The electronics housing under a survey drone is closed by a cover, and rain must not get in between them. Design the seal.

Positions are from the housing's axis, with angles anticlockwise from the x axis.

- Both rims follow a regular nine-sided outline. Its flats lie 59.2 mm from the axis, its corners are rounded by 4 mm, and one corner points to 270°. The rims are 2.5 mm wide.
- Four round pads on the cover, 6.8 mm across, sit in shallow seats 7 mm across in the housing. They lie 54 mm out at 30, 150, 230 and 310°, and an M3 screw passes through each. An O-ring in the pad's end seals the screw.
- The pads hold the rims 1.3 mm apart.
- A vent keeps the pressure inside within 1 kPa of the air outside.
- The cover comes off for service, and the seal should stay in place on the housing.
- Moderate rain, -40 to +45 °C.
- 50 a year.

The pads fix the gap at 1.3 mm, so the seal only has to be soft and thicker than that. I take closed-cell foam, 2 mm thick, which is squeezed by 0.7 mm, or 35%. It is adhesive on one face and stays on the housing's rim when the cover comes off.

Foam also suits the small screws. A solid rubber seal squeezed as far would press much harder, and take up a good part of the grip of only four M3 screws.

The band follows the nine-sided outline and is 3 mm wide. That covers the 2.5 mm rims with 0.5 mm to spare inside, for small errors in sticking it on. At the four pads it widens into ears 11 mm across with 8 mm holes, so the foam surrounds each pad. The holes leave 0.6 mm round the pads, enough for an error of 0.5 mm in sticking the gasket on. Holes of 7 mm, like the seats, would leave only 0.1 mm, and the same error would put 0.4 mm of foam under a pad and upset the gap. Between each 8 mm hole and the outer edge there is still over 4 mm of foam to keep the rain out.

The outline is flat and the yearly number small, so a laser cuts the gasket from sheet and no die is needed.

CAD program (FreeCAD, mm):

```python
"""Housing gasket."""

import math

import FreeCAD as App
import Part
from FreeCAD import Vector

HOUSING_R = 63
HOUSING_CORNER = 4
HOUSING_WALL = 2.5
HOUSING_FLAT = HOUSING_R * math.cos(math.radians(20))
COVER_SCREW_R = 54
COVER_SCREW_ANGLES = (30, 150, 230, 310)
POCKET_CORNER = 6.5
HOUSING_GASKET_T = 2
GASKET_EAR_D = 11
GASKET_HOLE_D = 8  # 0.6 mm clear of the 6.8 mm pads, for errors in sticking the gasket on


def polar(radius, angle):
    return radius * math.cos(math.radians(angle)), radius * math.sin(math.radians(angle))


def nonagon(depth=0.0):
    """The housing's outline, or so far inside it: one corner down, one face up."""
    radius = (HOUSING_FLAT - depth) / math.cos(math.radians(20))
    points = [Vector(*polar(radius, -90 + 40 * i), 0) for i in range(9)]
    outline = Part.Face(Part.makePolygon(points + points[:1]))
    prism = outline.extrude(Vector(0, 0, HOUSING_GASKET_T))
    corners = [e for e in prism.Edges if e.BoundBox.ZLength > HOUSING_GASKET_T / 2]
    return prism.makeFillet(HOUSING_CORNER if depth == 0 else POCKET_CORNER, corners)


def cover_screw_cylinders(diameter):
    """One cylinder at each cover screw, its seam facing outwards."""
    cylinder = Part.makeCylinder(diameter / 2, HOUSING_GASKET_T, Vector(COVER_SCREW_R, 0, 0))
    return [cylinder.rotated(Vector(0, 0, 0), Vector(0, 0, 1), angle) for angle in COVER_SCREW_ANGLES]


gasket = nonagon().cut(nonagon(HOUSING_WALL + 0.5))
gasket = gasket.multiFuse(cover_screw_cylinders(GASKET_EAR_D)).removeSplitter()
gasket = gasket.cut(cover_screw_cylinders(GASKET_HOLE_D))

result = gasket
Part.show(result)
```
